The dose on our hand-held dispenser is set by a finger-turned dial, and I'd like you to design it. Sizes are in mm, from its axis and the shelf below.

- Post: 7 across, 11.4 high, topped by a 9 mm washer.
- Sleeve nose: 3.6 wide, tip radius 1.8, 9.4 to 11.2 behind the axis, pushed up with 6 to 10 N. It must rest only at seven tip heights, 3.8 to 9.8, 1 mm and 35° apart. Its 10.4 wide shoulders lie 3 lower.
- Also standing behind the axis: a rack at 11.4 to 14.4, 12.5 high; a 4 mm stem at 23.5; two legs reaching radius 25.4, outer edges 39.4° either side of straight back. The legs stop the dial 2° past each end click.
- Housing: radius 28.5, cover at height 15.6 with a 17.6 eye.
- Cap: underside at 20.5; spigot 9.4 x 2.7 with a 2 mm key; two hooks, 3 wide, 6.9 to 7.9 out, catching at 13.2.

It gets wiped with alcohol. Yearly need: 5,000.

A stem, a rack and two legs stand inside the dial's sweep, so it is an open ring joined to its hub by a single spoke. The turn is 6 x 35 + 2 x 2 = 214° and the legs take up 79°, which leaves 67° for the spoke. Two ribs, 4 mm deep, stiffen it. The 52 mm bore clears the stem by 0.5 mm.

Acetal slides well on post and nose. Flutes and cap socket open upward and the cam faces down, so the mould needs no slides.

The cam is the lower edge of a drum round the hub: seven V notches, each 1 mm higher than the last. Their flanks slope at 28° and meet in crests. The nose slides up them, as friction is well below tan 28° = 0.53, so the dial does not rest between clicks.

The hub is 11.2 mm long below the washer, on an 11.4 mm post. That 0.2 mm of end play keeps the screw from clamping the dial. Twenty flutes, 0.7 mm deep, give the fingers hold.

CAD program (build123d, mm):

```python
"""Dial. z = 0 is the ring's lower edge, 0.4 above the shelf; the back is at +x."""

from math import atan2, cos, degrees, radians, sin, tan
from build123d import *

DRAFT = 0.6
WALL = 2
PLAY = 0.2
PITCH = 1
SETTINGS, SETTING, CLICK = 7, 4, 35  # the dial stands at its middle setting
SWING = (SETTINGS - SETTING) * CLICK
SHELF_Z = 141.2
SCREW_Y = 11.8
SCREW_Z = 131
DIAL_X, DIAL_Z, DIAL_R, DIAL_BORE, DIAL_H = -18.5, 141.6, 28.2, 26, 14.8
FLUTES, FLUTE_W, FLUTE_DEPTH, FLUTE_Z = 20, 3, 0.7, 2
POST_D, POST_H, HUB_R, HUB_BORE, DIAL_FLOAT, OVERRUN = 7, 11.4, 6.2, 9.6, 0.2, 2
DRUM_R = 11
DRUM_H = 13
CAM_Z = 148
CAM_SLOPE = 28
COVER_Z = 156.8
CAP_Z = 161.7
KEY_W = 2
SPIGOT_H = 2.7
HOOK_R = 7.9
HOOK_W = 3
LEG_X = 0.15
LEG_W = 6
SLEEVE_HALF = 5.2
NOSE_R = 1.8
LEG_LEAN = tan(radians(DRAFT))
LEG_CORNER = (LEG_X - DIAL_X - LEG_LEAN * (COVER_Z - SCREW_Z), SCREW_Y + LEG_W / 2 + LEG_LEAN * (COVER_Z - SCREW_Z))
SPOKE = 180 - SWING - OVERRUN - degrees(atan2(LEG_CORNER[1], LEG_CORNER[0]))


def polar(radius, angle, x=0):
    return (x + radius * cos(radians(angle)), radius * sin(radians(angle)))


def drafted(sketch, amount, angle=DRAFT):
    """The sketch extruded with draft: it narrows on its way, or widens if the angle is negative."""
    solids = []
    for face in sketch.faces():
        way = face.normal_at() * (1 if amount > 0 else -1)
        prism = Solid.extrude(face, way * abs(amount))
        walls = [f for f in prism.faces() if abs(f.normal_at().dot(way)) < 0.5]
        solids.append(prism.draft(walls, Plane(face.center(), z_dir=way), angle))
    return solids


def pull(part, amount, angle=DRAFT, mode=Mode.ADD):
    """Extrudes the part's last sketch with draft."""
    faces, part.pending_faces, part.pending_face_planes = part.pending_faces, [], []
    add(drafted(Sketch(faces), amount, angle), mode=mode)


def wedge(radius, half_angle, towards=0):
    """A sector about the origin, for a sketch."""
    with BuildSketch() as sector:
        with BuildLine():
            arc = CenterArc((0, 0), radius, towards - half_angle, 2 * half_angle)
            Polyline(arc @ 1, (0, 0), arc @ 0)
        make_face()
    return sector.sketch


deck, shoulder, top, slope = DIAL_H - WALL, SHELF_Z + POST_H - DIAL_Z, CAP_Z - DIAL_Z, radians(CAM_SLOPE)
foot, apex = SHELF_Z + DIAL_FLOAT - DIAL_Z, CAM_Z - DIAL_Z + NOSE_R / cos(slope) - NOSE_R
# Cam and detent in one: the drum's lower edge has a V for each setting, each one tooth higher. The flanks meet in crests,
# so the sleeve's nose turns the dial to a click from wherever it is let go. A crest lies about 12° from the lower click and 23° from the higher
with BuildPart() as drum:
    with BuildSketch(Plane.XY.offset(DIAL_H)):
        Circle(DRUM_R)
        Circle(DRUM_R - WALL - PLAY, mode=Mode.SUBTRACT)
    pull(drum, -DRUM_H, 1)
    flank = SLEEVE_HALF + 1.5
    for k in range(1 - SETTING, 1 + SETTINGS - SETTING):
        with BuildSketch(Plane((0, 0, apex + k * PITCH), x_dir=polar(1, k * CLICK + 90), z_dir=polar(1, k * CLICK))):
            Polygon((0, 0), (-flank, -flank * tan(slope)), (-flank - 1, -DIAL_H), (flank + 1, -DIAL_H), (flank, -flank * tan(slope)), align=None)
        extrude(amount=DRUM_R + 1, mode=Mode.SUBTRACT)
with BuildPart() as dial:
    with BuildSketch(Plane.XZ):
        Polygon((DIAL_BORE + 0.3, 0), (DIAL_R - 0.6, 0), (DIAL_R, 1), (DIAL_R - PLAY, DIAL_H - 1), (DIAL_R - 1.1, DIAL_H), (DIAL_BORE, DIAL_H), align=None)
    revolve()
    with BuildSketch(Plane.XY.offset(FLUTE_Z)):
        with PolarLocations(DIAL_R - FLUTE_DEPTH + 1, FLUTES, 180 / FLUTES):
            Trapezoid(FLUTE_W + 1.2, 2, 65, rotation=90)
    pull(dial, DIAL_H, -0.8, Mode.SUBTRACT)
    with Locations((*polar(DIAL_R + 3.75, 180 + 360 / FLUTES), 3.2)):  # the index dot is shallow enough to strip
        Sphere(4, mode=Mode.SUBTRACT)
    # Spoke and hub
    with BuildSketch(Plane.XY.offset(deck)):
        add(wedge(DIAL_BORE + 0.5, SPOKE, 180))
        Circle(DRUM_R - 1)
        with GridLocations(0, HOOK_R + HUB_R - 0.4, 1, 2):  # windows for the cap's hooks
            Rectangle(HOOK_W + 2 * PLAY, HOOK_R - HUB_R + 0.5, mode=Mode.SUBTRACT)
    extrude(amount=WALL)
    add(drum.part)
    with BuildSketch(Plane.XY.offset(deck)):
        Circle(HUB_R)
    pull(dial, foot - deck)
    with BuildSketch(Plane.XY.offset(deck)):
        with PolarLocations((DRUM_R + DIAL_BORE) / 2, 2, 158, 88):
            Rectangle(DIAL_BORE - DRUM_R + 1.6, 1.3)
    pull(dial, -4)
    with BuildSketch(Plane.XY.offset(deck)):
        Circle(HUB_R)
    pull(dial, top - deck)
    with BuildSketch(Plane.XY.offset(foot)):
        Circle(POST_D / 2 + 0.1)
    pull(dial, shoulder - foot, mode=Mode.SUBTRACT)
    with BuildSketch(Plane.XY.offset(shoulder)):
        Circle(HUB_BORE / 2 - 0.15)
    pull(dial, top - shoulder, -DRAFT, Mode.SUBTRACT)
    with BuildSketch(Plane.XY.offset(top)):
        Circle(HUB_BORE / 2)
        Rectangle(HUB_R + 1, KEY_W + 0.1, align=(Align.MAX, Align.CENTER))
    extrude(amount=-SPIGOT_H - 0.1, mode=Mode.SUBTRACT)

result = dial.part
```
